- Fixes the hanging end of a cable chain inside a square-cornered steel tube, 85.7 mm wide inside with a 4.8 mm wall. Datum: the chain's last pin and centre line, measured downward.
- Chain end bracket: two M5 screws at 42 mm, 15 mm to either side; they enter 12 mm.
- Cable clamp: two M5 screws at 60 mm, 32 mm to either side; they enter 6 mm.
- The tube's back wall has two 9 mm holes at 25 mm, 25 mm to either side, for M8 x 20 screws from outside.
- The chain must hang at least 15 mm clear of that wall.
- Nobody can reach in with a spanner. Chain, clamp and anchor are lowered in from the top as one unit, between two cheeks that carry the tube's sides on upward and stand 82.5 mm apart inside.
- Load: about 60 N of chain and cables, with constant movement.
- One per machine, 40 a year.

Everything is screwed into this piece and nothing can be held behind it, so it is a thick tapped block and not a bracket with nuts.

It is cut from 19 mm S235 plate, 58 mm long and 80 mm wide. The width leaves almost 3 mm on each side in the tube but only 1.3 mm between the cheeks above it, enough to lower it in while keeping it nearly square. The thickness does two things. It holds the chain 19 mm off the wall, and it takes the M8 screws, which enter 15.2 mm, without letting them come through under the chain bracket.

The load is trivial, so the screws and the spacing set the size. The piece spans from 12 to 70 mm below the pin and so covers all six threads.

The outline is laser cut with 3 mm corners, and the holes are tapped. Zinc plating protects it where paint would be scraped off.

The model, in CadQuery:

```python
"""Chain anchor."""

import cadquery as cq

BOTH = (-1, 1)
T19 = 19.05
LINK_W = 76
CHAIN_END_HOLES = [(42, s * 15) for s in BOTH]
CLAMP_AT = 60
CLAMP_SCREW = 32
CLAMP_HOLES = [(CLAMP_AT, s * CLAMP_SCREW) for s in BOTH]
CHAIN_ANCHOR, ANCHOR_SCREWS = (12, 70), [(25, s * 25) for s in BOTH]


def make_chain_anchor():
    """It carries the chain's end and its cable clamp on the tube's back wall. x runs down from the chain's last pin, and z = 0 lies on the wall."""
    x0, x1 = CHAIN_ANCHOR
    return (
        cq.Workplane("XY")
        .center((x0 + x1) / 2, 0)
        .rect(x1 - x0, LINK_W + 4)
        .extrude(T19)
        .edges("|Z")
        .fillet(3)
        .faces(">Z")
        .workplane(origin=(0, 0, T19))
        .pushPoints(CHAIN_END_HOLES + CLAMP_HOLES)
        .hole(5)
        .faces(">Z")
        .workplane(origin=(0, 0, T19))
        .pushPoints(ANCHOR_SCREWS)
        .hole(8)
    )


result = make_chain_anchor()
```
